- Clear panel that closes one chamber of a desiccator cabinet; a humidity card is read through it. Two a cabinet, 2,000 a year.
- Datum: centre of the 438 x 196 mm opening, x to the right.
- An 8 mm gasket strip on its back, with a central ridge, closes to 5.6 mm and pushes with 0.14 N/mm. The frame's flat face runs from x -238.5 to 230.5.
- Latch hardware needs the panel's front 11.6 mm ahead of the frame.
- Hinge screws: M3, x -217.4, heights ±53.5 and ±77.5. Latch screws: M4, x 210, heights ±17.5.
- PVC stiffening ribs lie across the back and a PVC pad along the front's left edge. A steel strip folds round the right edge.
- A post stands at x 230.5. The next door's centre is 229 mm away; the bench is 117 mm below the lower one's. The free edge can droop 1 mm.
- Surface 10^4 to 10^11 ohm; wiped with alcohol.

Most of this panel's outline follows from the gasket, which sits flush with its edge and must land on the frame all round.

- **Right edge, x 227.5:** the strip's inner side falls at 219.5, just outside the opening's edge at 219. The 3 mm left to the post takes the folded steel strip.
- **Left edge, x -233:** the strip lies 5.5 mm inside the frame's edge.
- **Height, 224 mm:** the ridge runs 10 mm outside the opening, above and below. There is 5 mm between the doors and 5 mm over the bench, against 1 mm of droop.

The thickness is what the closed gasket leaves: 11.6 - 5.6 = 6 mm. The ribs and the steel strip stiffen it, so the sheet need not be thicker.

I use amber PVC sheet with a dissipative coat on both faces. Acrylic is clearer, but alcohol crazes it at stressed joints. The panel is routed, since a laser would release corrosive gas from PVC. Its screw holes go right through, 3.2 mm for M3 and 4.3 mm for M4. The corners have R2.

The model, in build123d:

```python
"""Door."""

from build123d import *

SIZE = 457
T = 6
HALF = SIZE / 2
HINGE_POST_W = 12.7
M3_CLOSE = 3.2
M4_CLOSE = 4.3
DOOR_H = 224
DOOR_R = 2
DOOR_LEFT = -233
DOOR_RIGHT = 227.5
TAPE_T = 0.1
HINGE_Z = 65.5
LEAF_T = 3.04
LEAF_SCREW_Z = 12
KNUCKLE_R = 3.05
LEAF_SEAT = HALF + HINGE_POST_W + TAPE_T
PIN_X = -LEAF_SEAT - LEAF_T - KNUCKLE_R
DOOR_LEAF_SCREW = 30
LATCH_X = 210
BASE_SCREW = 17.5
HINGE_SCREWS = [h + s for h in (HINGE_Z, -HINGE_Z) for s in (LEAF_SCREW_Z, -LEAF_SCREW_Z)]
DOOR_HINGE_HOLES = [(PIN_X + DOOR_LEAF_SCREW, z) for z in HINGE_SCREWS]
DOOR_LATCH_HOLES = [(LATCH_X, z) for z in (BASE_SCREW, -BASE_SCREW)]


def span(x0, x1, y0, y1, r=0):
    """A rectangle between its limits."""
    with BuildSketch(mode=Mode.PRIVATE) as s, Locations(((x0 + x1) / 2, (y0 + y1) / 2)):
        RectangleRounded(abs(x1 - x0), abs(y1 - y0), r) if r else Rectangle(abs(x1 - x0), abs(y1 - y0))
    return s.sketch


with BuildPart() as p:
    with BuildSketch():
        add(span(DOOR_LEFT, DOOR_RIGHT, -DOOR_H / 2, DOOR_H / 2, DOOR_R))
    extrude(amount=T)
    with Locations(DOOR_HINGE_HOLES):
        Hole(M3_CLOSE / 2)
    with Locations(DOOR_LATCH_HOLES):
        Hole(M4_CLOSE / 2)

result = p.part
```
